- Job: the finger grip on top of a hollow plastic clamp bolt. It also keeps rain out of the bolt's open top.
- Datum: the seat that the bolt's flange turns on, at the bolt axis.
- Bolt: polypropylene with 30% glass. Its round flange is 20.5 mm across and 4 mm thick, standing on the seat, with a 9.3 mm hole in the top. The grip must be fixed to it for good and must not rub on the seat.
- Bar below: level with the seat out to 13 mm from the axis, then rising 9 mm over the next 27.5 mm on one side. The grip turns over it.
- Room: 46 mm radius from the axis.
- Load: 1.5 N m by hand, both ways. The clamp force does not pass through this part.
- Outdoors, wet, sunny, -20 to 60 °C; used with bare, wet fingers.
- Quantity: 120,000 a year.

The same glass-filled polypropylene as the bolt lets the two be spin-welded, with no pin or glue. Injection moulding suits the shape: the mould splits in the plane of the wings and one slide cores the hub.

The hub tapers from 25 to 18 mm and is a shell, about 2.6 mm thick above the flange and closed on top. Its bore is 20.2 mm, 0.3 mm under the flange, and that overlap melts into the joint. The wider mouth below centres the hub and traps flash. An inner step lands on the flange and leaves the rim 0.5 mm above the seat. Over 112 mm² of weld, 1.5 N m gives 1,500 / (10.25 x 112) = 1.3 MPa.

The wings reach about 31 and 19 mm, so full torque takes about 30 N at each tip. They are 6 mm thick with rounded edges for bare fingers. Their undersides rise outward, and the long one passes about 2 mm above the bar's slope.

CAD program (FreeCAD, mm):

```python
"""Wing head. The origin is on the bolt's axis, level with the hub's rim, 0.5 mm above the seat."""

from math import radians, tan
import FreeCAD as App
import Part
from FreeCAD import Vector

DRAFT = 1
REACH = 400  # length of a cut that goes through all
WALL = 2.5
EDGE_R = 0.8
LAND = 0.4
LEAD_ANGLE = 30
FLANGE_D, FLANGE_T = 20.5, 4  # bears on the seat, so that no weld carries the pull
HUB_D, HUB_TOP_D, HUB_H, HUB_R, HUB_GAP = 25, 18, 18.5, 1.2, 0.5
WELD_FIT, WELD_L = 0.3, 2  # shear joint: the hub's bore is this much under the flange; the length includes the lead-in, and 1.74 mm of it melts
WING_T, WING_R, WING_EDGE_R, WING_RAKE = 6, 2, 1, 3
LONG_WING, SHORT_WING = (31.5, 7.5), (19, 4)  # reach and height of the lower corner
FALL = tan(radians(DRAFT))
LEAD = tan(radians(LEAD_ANGLE))


def polygon_face(points):
    return Part.Face(Part.makePolygon(points + points[:1]))


def hub_room():
    # the hub is a shell; its mouth centres it on the bolt's flange and traps the flash, and a step ends the weld
    step, roof = FLANGE_T - HUB_GAP, HUB_H - WALL
    bore, lead = (FLANGE_D - WELD_FIT) / 2, step - WELD_L
    inside = [((HUB_D - WELD_FIT) / 2 - WALL - z * (HUB_D - HUB_TOP_D) / 2 / HUB_H, z) for z in (step, roof)]
    points = [(0, 0), (FLANGE_D / 2 + LAND, 0), (bore + WELD_FIT, lead), (bore, lead + WELD_FIT / LEAD),
              (bore, step), *inside, (0, roof)]
    profile = polygon_face([Vector(x, 0, z) for x, z in points])
    room = profile.revolve(Vector(0, 0, 0), Vector(0, 0, 1), 360)
    return room.makeFillet(HUB_R, [e for e in room.Edges if e.CenterOfMass.z > roof - 0.01])


# one long and one short wing; their undersides clear the beam's slope
wings = []
for (reach, rise), way in ((LONG_WING, 1), (SHORT_WING, -1)):
    points = [(0, 0), (way * reach, rise), (way * (reach - WING_RAKE), HUB_H), (0, HUB_H)]
    outline = polygon_face([Vector(x, -WING_T / 2, z) for x, z in points])
    wing = outline.extrude(Vector(0, WING_T, 0))
    corners = [e for e in wing.Edges if abs(e.CenterOfMass.x) > WALL and abs(e.CenterOfMass.y) < 0.01]
    wing = wing.makeFillet(WING_R, corners)
    rims = [e for e in wing.Edges
            if abs(e.CenterOfMass.x) > WALL and abs(e.CenterOfMass.y) > WING_T / 2 - 0.01]
    wings.append(wing.makeFillet(WING_EDGE_R, rims))

# hub
head = Part.makeCone(HUB_D / 2, HUB_TOP_D / 2, HUB_H)
head = head.makeFillet(EDGE_R, [e for e in head.Edges if isinstance(e.Curve, Part.Circle)])
for wing in wings:
    head = head.fuse(wing).removeSplitter()
head = head.cut(hub_room())

# the top falls away from the seam, which runs along the wings
points = [(0, HUB_H), (HUB_D, HUB_H - HUB_D * FALL), (HUB_D, 2 * HUB_H),
          (-HUB_D, 2 * HUB_H), (-HUB_D, HUB_H - HUB_D * FALL)]
above = polygon_face([Vector(-REACH, y, z) for y, z in points]).extrude(Vector(2 * REACH, 0, 0))
head = head.cut(above).removeSplitter()

result = head
Part.show(result)
```
